Each finger of a small claw is a parallelogram with two pairs of side links, an inner pair and an outer pair. You are designing those links: 4,800 a year, half for each kind of pair.

Measured from the root pivot along the link, the tip pivot is at 41 mm. Inner links are also driven by a pin at 17 mm; outer links are not. All pins are M2.5 screws on which the links must swing freely, with heads 4.7 mm across.

On each side of the finger, an inner and an outer link lie in the same plane. At full opening their centre lines come within 8.65 mm of each other.

The worst case is a motor stalled on solid work. Each inner link then carries 128 N of tension and 19 N sideways at the tip pivot, held at the drive pin. This lasts until the claw is opened again, as a rule within seconds. Classroom use, indoors.

Inner and outer links can be the same piece: I give every link the hole at 17 mm and leave it empty in the outer ones. That makes one spare part instead of two.

It is a flat bar with round ends, laser-cut from 3 mm acrylic; 4,800 a year needs no press tool. The width is 8 mm, since two links side by side have only 8.65 mm between centre lines. The 2.7 mm holes give M2.5 screws a running fit.

The drive hole is the weakest section. There 19 N × 24 mm bends the link with 14.8 MPa, and 128 N over 15.9 mm² adds 8 MPa. About 23 MPa, with more at the hole's edge, is bearable for seconds. Left loaded for long, the acrylic would craze.

The part in OpenSCAD (millimetres):

```openscad
// Link. Inner and outer links are one piece; the outer ones leave the drive hole empty.

$fn = 96;

SHEET = 3; // black acrylic of the links
PIVOT_HOLE = 2.7; // ISO 273 fine for M2.5: a running fit as the laser cuts it
LINK_L = 41;
LINK_W = 8;
DRIVE_AT = 17; // drive hole, from the root end of a link

// A round-ended bar along x, with a pivot hole at each end.
module flat_link(length, more_holes = []) {
    linear_extrude(SHEET)
        difference() {
            hull()
                for (x = [0, length])
                    translate([x, 0]) circle(d = LINK_W);
            for (x = concat([0], more_holes, [length]))
                translate([x, 0]) circle(d = PIVOT_HOLE);
        }
}

flat_link(LINK_L, [DRIVE_AT]);
```
